Needed: the removable retainer for the battery of a mobile robot. The battery slides out toward a service cover, so the retainer must come off from that side with a hand tool.

Datum: the middle of the battery's top; "out" is toward the cover.

- Battery: 196 wide, 158 long, 245 high, 13 kg. Its outer face is 79 mm out. A fixed stop holds the other side.
- Two aluminium posts, 30 wide with 8 mm slots, centred 152.5 mm to each side. Their outer faces are 5 mm out.
- A cable clip needs one M4 stud on the outside, 40 mm left and 32.5 mm down.
- Hold the battery outward against 2 m/s² (26 N), and down against a jolt of 1 g beyond its weight (128 N).
- No hard contact with the battery's case.
- Volume: 200 a year.

A strap from post to post spans the battery's outer face. It is 3 mm S235, laser-cut, folded to a hat and powder coated.

The feet lie on the posts' outer faces, each with one M5 screw into a slot nut, so two screws free the battery. The cheeks pass 3 mm outside the battery's sides. The face stands 2 mm off the battery, which leaves room for squeezed foam pads. The strap is 40 mm high and starts 2 mm below the battery's top.

A lip, folded last from the upper edge, holds the battery down. It is 180 mm wide, reaches 20.5 mm over the top and also leaves 2 mm for foam. From its tip to the middle of the strap's sheet is 24 mm, so the jolt bends it with at most 128 N × 24 mm = 3.1 N·m. Its section of 180 × 3² / 6 = 270 mm³ then sees 11 MPa.

A 4 mm hole takes the pressed-in stud for the cable clip.

CAD program (CadQuery, mm):

```python
"""Battery clamp. Holds the battery against its stop, and its lip holds it down, all on foam."""

import cadquery as cq

SIDES = (1, -1)
CLEAR = {3: 3.4, 4: 4.5, 5: 5.5, 6: 6.6, 8: 9}
SKIN = 2  # covers and column panels
TAB_GAP = 4
TONGUE_Z = 84
CASTER_X = 180
PROFILE_W = 30
PROFILE_L = 60
FRONT_POST_Y = -115
ROCKER_T = 15
ROCKER_X = CASTER_X - ROCKER_T / 2
BUSH_FLANGE = (24, 2)
BLOCK_T = 36
BLOCK_X = ROCKER_X - BUSH_FLANGE[1] - BLOCK_T / 2
BATTERY, BATTERY_Y, BATTERY_TRAY_T, BATTERY_CLAMP_T = (196, 158, 245), -140, 1.5, 3
CLAMP_H = 40
CLAMP_DROP = 2
CLAMP_LIP = 24
BATTERY_GAP = TAB_GAP - SKIN  # a squeezed foam pad
BATTERY_Z = TONGUE_Z + BATTERY_TRAY_T
BATTERY_TOP = BATTERY_Z + BATTERY[2]
CLIP_REACH = 10
CLINCH_STUD = (4, 12)
LOOM_Z = 279  # the service cover's leads

CLAMP_Z = BATTERY_TOP - CLAMP_DROP - CLAMP_H / 2
CLAMP_SCREWS = [(s * BLOCK_X, CLAMP_Z - BATTERY_TOP) for s in SIDES]
P_CLIP_BORE = 18  # for the power leads
P_CLIP_SCREW = (-40, LOOM_Z + P_CLIP_BORE / 2 + CLIP_REACH - BATTERY_TOP)

t = BATTERY_CLAMP_T

# Reaches from post to post round one end of the battery; the origin is the middle of the battery's top.
end_x = BLOCK_X + PROFILE_W / 2
cheek = BATTERY[0] / 2 + t  # inner side of the cheeks
face = -(BATTERY[1] / 2 + BATTERY_GAP)  # inner side of the face
foot = FRONT_POST_Y - BATTERY_Y - PROFILE_L / 2  # the feet's side on the posts

inner = [(end_x, foot), (cheek, foot), (cheek, face)]
outer = [(end_x, foot - t), (cheek + t, foot - t), (cheek + t, face - t)]
section = (
    inner
    + [(-x, y) for x, y in inner[::-1]]
    + [(-x, y) for x, y in outer]
    + outer[::-1]
)


def at_bend(edge):
    return abs(edge.Center().x) < cheek + 2 * t


strap = cq.Workplane("XY", origin=(0, 0, -CLAMP_DROP)).polyline(section).close().extrude(-CLAMP_H)
strap = strap.edges("|Z exc (<Y or >Y)").filter(at_bend).fillet(t)
strap = strap.edges("|Z and (<Y or >Y)").filter(at_bend).fillet(2 * t)

strap = strap.cut(
    cq.Workplane("XZ").pushPoints(CLAMP_SCREWS).circle(CLEAR[5] / 2).extrude(BATTERY[1])
).cut(
    cq.Workplane("XZ").pushPoints([P_CLIP_SCREW]).circle(CLINCH_STUD[0] / 2).extrude(BATTERY[1])
)

# The lip over the battery's top
lip_end = face - t / 2 + CLAMP_LIP
lip = (
    cq.Workplane("YZ")
    .polyline([
        (face - t, -10),
        (face, -10),
        (face, BATTERY_GAP),
        (lip_end, BATTERY_GAP),
        (lip_end, BATTERY_GAP + t),
        (face - t, BATTERY_GAP + t),
    ])
    .close()
    .extrude(BATTERY[0] / 2 - 8, both=True)
)
lip = lip.edges(cq.selectors.NearestToPointSelector((0, face, BATTERY_GAP))).fillet(t)
lip = lip.edges("|X and <Y and >Z").fillet(2 * t)

result = strap.union(lip)
```
